- Job: spreads the light of six small blue LEDs into one even band across a toy drone's nose.
- Datum: centreline x = 0, y toward the tail, z up.
- It fills a round-ended window, 44.55 × 4.95 mm seen from the front, centred at z 38.7.
- The window runs round three faces of a 1.2 mm ABS wall: a front face at y −67.6 between x ±12, then two sides running back to x ±24.2, y −54. These are sizes at z 30; the wall leans in 2° upward.
- Behind it, two posts at x ±6 have their front faces at y −64.9. The LED board's front edge is at y −64.2, its top at z 38.2.
- A deck below rises to z 35.2.
- It goes in from behind and must not push out forward.
- Outdoor toy: daylight, knocks on landing.
- 100,000 a year.

The band must hide six separate points of light and survive knocks on the nose. Polycarbonate takes the knocks, in a UV-stabilised grade, since plain polycarbonate yellows in daylight. Moulding gives the three-sided shape in one shot. The edges of the lens and its flange run up to 3.8 mm deep along the mould's pull, and straight ones would drag on it as the lens comes out. So they have at least 1° of draft, narrowing from the back to the face. That takes at most 0.08 mm off each edge at the face, where the gap to the window grows to 0.16 mm.

A diffusing grade softens the six points but does not hide them by itself. The band is about 54 mm long, so six LEDs spread evenly stand some 9 mm apart. At the board's front edge they are only about 3.2 mm from the lens's face, and halfway between two the face gets less than a quarter of the light that it gets straight ahead of one. Further back, the board would shade the lower half of the lens. So the LED board's designer is asked for eighteen LEDs instead, 3 mm apart along its front edge and the two slanting edges beside it, with one on each corner between them, and at a third of the current each. That brings the share to over nine tenths, and to about four fifths at the two corners. The lens suits either board, but with six LEDs the spots show.

The visible part is 44.4 × 4.8 mm at its back, which leaves at least 0.075 mm all round in the window. It stands 0.15 mm proud of the wall and is about 2.5 mm thick, so its back comes just short of the two posts. They keep it from being pushed in.

Along the lower edge a flange, 38 mm wide and 1 mm thick, reaches about 0.7 mm behind the wall. It stops the lens from coming out forward, gives the glue a land, and hides the gate. It ends at z 35.5, clear of the deck. The back follows the three outer faces, so the wall stays even and the light has a similar path everywhere but at the ends. The ends are cut off at y −54.6, which thins their last 2 mm from 2.5 mm to about 1 mm.

The part in CadQuery (millimetres):

```python
"""Nose lens."""

import math
import cadquery as cq

WALL = 1.2
NOSE = [(12, -67.6), (24.2, -54), (24.9, -41), (23.4, -21), (22.3, -12.8), (12, -5.2)]
NOSE_Z, NOSE_DRAFT = 30, 2
LENS_W, LENS_H, LENS_Z = 44.4, 4.8, 38.7
LENS_DRAFT = 1  # degrees, narrowing from the lens's back to its face


def lean(height, degrees):
    return abs(height) * math.tan(math.radians(degrees))


def both(half):
    """The whole outline, anticlockwise, from its left half."""
    return [*half, *[(-x, y) for x, y in reversed(half)]]


def inset(points, by):
    """An anticlockwise outline with all its edges moved inward."""
    moved = []
    for before, here, after in zip(points[-1:] + points[:-1], points, points[1:] + points[:1]):
        m, n = (
            (cq.Vector(*b) - cq.Vector(*a)).normalized().cross(cq.Vector(0, 0, -1))
            for a, b in ((before, here), (here, after))
        )
        corner = cq.Vector(*here) + (m + n) * (by / (1 + m.dot(n)))
        moved.append((corner.x, corner.y))
    return moved


def stack(layers):
    """A solid through outlines (height, points, corner radius), straight from one to the next."""
    wires = []
    for height, points, corner in layers:
        wire = cq.Wire.makePolygon([cq.Vector(x, y, height) for x, y in points], close=True)
        if corner:
            wire = wire.fillet2D(corner, wire.Vertices())
        wires.append(wire)
    return cq.Workplane(obj=cq.Solid.makeLoft(wires, True))


def nose(depth=0.0):
    start, end = NOSE_Z - depth, 54
    points, corner = inset(both(NOSE), depth), max(2.6 - depth, 1)
    by = lean(end - start, NOSE_DRAFT)
    return stack([(start, points, corner), (end, inset(points, by), max(corner - by, 0.2))])


def strip(half, low, top):
    """A strip round the nose, so far to either side, whose edges narrow toward the face for the mould."""
    by = lean(4.8, LENS_DRAFT)  # 3.2 through the slanting sides is 4.8 along the mould's pull
    back, face = inset(both(NOSE), 3.2), both(NOSE)
    slab = stack([(low, back, 0), (low + by, face, 0), (top - by, face, 0), (top, back, 0)])
    sides = (
        cq.Workplane("XY", origin=(0, 0, 30))
        .polyline(both([(half - lean(16, LENS_DRAFT), -70), (half, -54)]))
        .close()
        .extrude(20)
    )
    return slab.intersect(sides)


def lens_band():
    """The part that fills the window: a strip with round ends, which have their full size at y = -54.6."""
    more, less = 2 * lean(2.6, LENS_DRAFT), 2 * lean(15.4, LENS_DRAFT)
    ends = (
        cq.Workplane("XZ", origin=(0, -52, LENS_Z))
        .slot2D(LENS_W + more, LENS_H + more)
        .workplane(offset=18)
        .slot2D(LENS_W - less, LENS_H - less)
        .loft(ruled=True)
    )
    return ends.union(strip((LENS_W - LENS_H) / 2, LENS_Z - LENS_H / 2, LENS_Z + LENS_H / 2))


# flange behind the canopy's wall
flange = strip(19, LENS_Z - LENS_H / 2 - 0.8, LENS_Z - 1).intersect(nose(WALL + 0.08))

result = (
    lens_band()
    .intersect(nose(-0.15))
    .union(flange)
    .cut(nose(WALL + 1.1))
    .cut(cq.Workplane("XY").box(60, 54.6, 20, centered=(True, False, False)).translate((0, -54.6, 30)))
)
```
